The rear end of a potted sensor needs a part that closes the barrel, seals and supports a 6 ±0.2 mm cable, passes lamp light from 3 mm inside the barrel and lets resin in after assembly. From the barrel's rear edge, the bore is 15 mm for 6 mm forward, then steps to 12.5 mm; a board's tail, 4.3 mm from axis to corner, ends 1.8 mm inside; and a ring fixed to the cable, up to 8.7 mm across, brings a 20° cone that narrows to 7.8 mm at 4.2 mm behind the edge. Nitrile rings of 13 x 1 and 5.6 x 1.2 mm seal barrel and cable, the cable is pulled with 50 N and bent every way, and the part must pass an 18.5 mm hole and end within 27 mm of the edge; 200,000 a year, IP67, -25 to 70 °C.

TPU is soft enough to press in and bend, yet translucent for the lamps. The 6 mm spigot is 15.2 mm across, 0.2 mm tight, and stops on the barrel's step. Its groove leaves the 1 mm O-ring 0.75 to 0.85 mm. The 11.2 mm bore clears the board's tail by 1.3 mm at any angle.

A 20° funnel leads the cable seal into a 7.8 mm seat, then takes the cone and with it the pull. On a 6 mm sheath the seat leaves 0.9 mm for a 1.2 mm cord.

The tail tapers to 7.8 mm and ends 17.3 mm behind the barrel. Four slots 0.9 mm wide, each with two 1.2 mm bridges turned 90° from the last, let it bend both ways. They lie behind the seal, so they open no path for water. Two mould halves form them, with a long core for the bores. Resin enters by a 1.5 mm port in a flat nozzle seat.

The model, in build123d:

```python
"""Cable clamp."""

from math import radians, tan
from build123d import *

LENGTH = 55.3
DRAFT_ANGLE = 0.6
DRAFT = tan(radians(DRAFT_ANGLE))
CLAMP_PRESS = 0.2
PLAY = 0.1
THREAD_D = 18
BARREL_L = 38
EDGE = 0.2
CLAMP_SEAT_D = 15
LEAD_L, LEAD_H = 0.7, 0.25  # lead-in at the spigot's front
CLAMP_L = LENGTH - BARREL_L
COLLAR_D, COLLAR_L, COLLAR_FILLET = 11.8, 5, 0.8
CONE_D, NECK_D, NECK_X, TIP_D = 10, 8.2, 9.6, 7.8
SLOTS, SLOT_X, SLOT_PITCH, SLOT_W, BRIDGE_W = 4, 8.8, 2.1, 0.9, 1.2
PAD_W, PAD_L, PAD_H, PORT_D, PORT_X = 3.2, 4, 0.2, 1.5, 2
SPIGOT_L, SPIGOT_BORE, END_WALL, COLLAR_BORE = 6, 11.2, 1.4, 9
GLAND_H = 0.8
GLAND_W = 1.4
GLAND_X = -3.2
CABLE_D = 6
SEAL_D = 7.8
SEAL_W = 1.7
SEAL_X = 4.2
FUNNEL_ANGLE = 20  # leads the cable seal in, and then seats the anchor
CABLE_BORE = CABLE_D + 2 * PLAY
FUNNEL = 2 * tan(radians(FUNNEL_ANGLE))
FUNNEL_X = SEAL_X - (COLLAR_BORE - SEAL_D) / FUNNEL


def turned(*outline, mode=Mode.ADD):
    """Revolves an outline of (x, diameter) corners about the axis."""
    with BuildSketch(mode=Mode.PRIVATE) as section:
        Polygon(*[(x, d / 2) for x, d in outline], align=None)
    return revolve(section.sketch, Axis.X, mode=mode)


def across(x):
    return Plane.YZ.offset(x)


def clamp_hollow():
    """Outline of the room inside the clamp, as far as the funnel."""
    return [(-SPIGOT_L, SPIGOT_BORE + 2 * DRAFT * SPIGOT_L), (-END_WALL, SPIGOT_BORE),
            (-END_WALL, COLLAR_BORE + 2 * DRAFT * (END_WALL + FUNNEL_X)), (FUNNEL_X, COLLAR_BORE)]


def clamp_bores():
    seal_end = SEAL_X + SEAL_W
    with BuildPart() as bores:
        turned((-SPIGOT_L, 0), *clamp_hollow(), (SEAL_X, SEAL_D), (seal_end, SEAL_D),
               (seal_end, CABLE_BORE + 2 * DRAFT * (CLAMP_L - seal_end)), (CLAMP_L, CABLE_BORE), (CLAMP_L, 0))
    return bores.part


pilot_d, tight_d = CLAMP_SEAT_D - LEAD_H, CLAMP_SEAT_D + CLAMP_PRESS
root_d = CLAMP_SEAT_D + CLAMP_PRESS / 2 - 2 * GLAND_H  # the gland's floor sinks as the spigot is pressed in
gland_from, gland_to, bores = GLAND_X - GLAND_W / 2, GLAND_X + GLAND_W / 2, clamp_bores()
with BuildPart() as clamp:
    turned((-SPIGOT_L, 0), (-SPIGOT_L, pilot_d), (LEAD_L - SPIGOT_L, tight_d), (gland_from, tight_d), (gland_from, root_d),
           (gland_to, root_d), (gland_to, tight_d), (0, tight_d), (0, COLLAR_D), (COLLAR_L, COLLAR_D),
           (COLLAR_L, CONE_D), (NECK_X, NECK_D), (CLAMP_L, TIP_D), (CLAMP_L, 0))
    rims = clamp.edges().filter_by(GeomType.CIRCLE).group_by(Axis.X)
    fillet(rims[-3].sort_by(SortBy.RADIUS)[-1], COLLAR_FILLET)
    fillet(clamp.edges().sort_by(Axis.X)[-1], EDGE)
    fillet(clamp.edges().filter_by(GeomType.CIRCLE).group_by(Axis.X).group(0).sort_by(SortBy.RADIUS)[0], 2 * EDGE)
    add(bores, mode=Mode.SUBTRACT)
    for k in range(SLOTS):  # bending slots, their bridges crossed from row to row
        with BuildSketch(across(SLOT_X + k * SLOT_PITCH)):
            Circle(COLLAR_D / 2)
            Rectangle(BRIDGE_W, THREAD_D, rotation=90 * k, mode=Mode.SUBTRACT)
        extrude(amount=SLOT_W / 2, both=True, mode=Mode.SUBTRACT)
    top = Plane.XY.offset(COLLAR_D / 2 + PAD_H)
    with BuildSketch(top):  # seat for the resin nozzle
        Rectangle(PAD_L, PAD_W, align=(Align.MIN, Align.CENTER))
    extrude(amount=-3 * PAD_H)
    with Locations(top), Locations((PORT_X, 0)):
        Hole(PORT_D / 2, COLLAR_D / 2)

result = clamp.part
```
